- Keeps a small motor pressed up against its cap, without rattle, in a toy aircraft that is often dropped.
- Datum: floor of the motor's cup, z = 0.
- It stands in a round recess, 8.76 mm across at the floor and 9.0 at z = 6.4.
- The motor's flat foot, 10 mm across, sits at z = 6.7 once the cap is closed.
- Two 0.8 mm leads, 1.25 mm apart, leave the foot downward and turn out to one side at about z = 3.7.
- Wanted: about 3 N of push, enough friction to hold the motor against 3 mN·m, and tolerance of a warm motor.
- Four in each aircraft, 400,000 a year.

A metal spring would give the push, but little grip against turning. Soft silicone, 40 Shore A, gives both and stands the motor's heat. It is compression moulded, parted at the upper face.

The piece is a small cup, 8.7 mm across and 7.3 mm high, so the motor squeezes it by 0.6 mm. With a 6.6 mm bore the wall is about 1 mm thick and gives roughly 5 N/mm: 0.6 × 5 = 3 N. A solid plug would be much stiffer, and its force would swing more with tolerances.

The hollow also gives the leads room to bend. They leave by a slot in one side, 2.9 mm wide at the top, above a floor 1.5 mm thick. At that floor, friction holds about 3 N × 0.8 × 2.8 mm = 7 mN·m, over twice what the motor can exert. The outside tapers downward, so it drops into the recess and leaves the mould easily.

The model, in CadQuery:

```python
"""Motor cushion. A slotted rubber cup that presses the motor against its cap and lets the leads out"""

import math
import cadquery as cq

DRAFT = 1
SHUT_OFF = 3  # the lean of edges along which a mould's halves shut on each other
MOTOR_L = 20
CAP_TOP_Z = -1
CAP_PLATE = 1.1
MOTOR_Z = CAP_TOP_Z - CAP_PLATE
CUP_FLOOR_Z = -28.8
CUSHION_D, CUSHION_BORE, CUSHION_SLOT, CUSHION_FLOOR, CUSHION_SQUEEZE = 8.7, 6.6, 2.9, 1.5, 0.6  # silicone of 40 Shore A, 5 N a millimetre
CUSHION_H = MOTOR_Z - MOTOR_L - CUP_FLOOR_Z + CUSHION_SQUEEZE

bore_depth = CUSHION_H - CUSHION_FLOOR
lean = math.tan(math.radians(DRAFT))

# The cup, widest at its mouth
cup = (
    cq.Workplane("XZ")
    .polyline([
        (0, 0),
        (CUSHION_D / 2 - CUSHION_H * lean, 0),
        (CUSHION_D / 2, CUSHION_H),
        (CUSHION_BORE / 2, CUSHION_H),
        (CUSHION_BORE / 2 - bore_depth * lean, CUSHION_FLOOR),
        (0, CUSHION_FLOOR),
    ])
    .close()
    .revolve(360, (0, 0), (0, 1))
)

# The slot for the leads, narrowing toward the floor
slot = (
    cq.Workplane("XY", origin=(-CUSHION_D / 2, 0, CUSHION_H))
    .rect(CUSHION_D, CUSHION_SLOT)
    .extrude(-bore_depth, taper=SHUT_OFF)
)

result = cup.cut(slot)
```
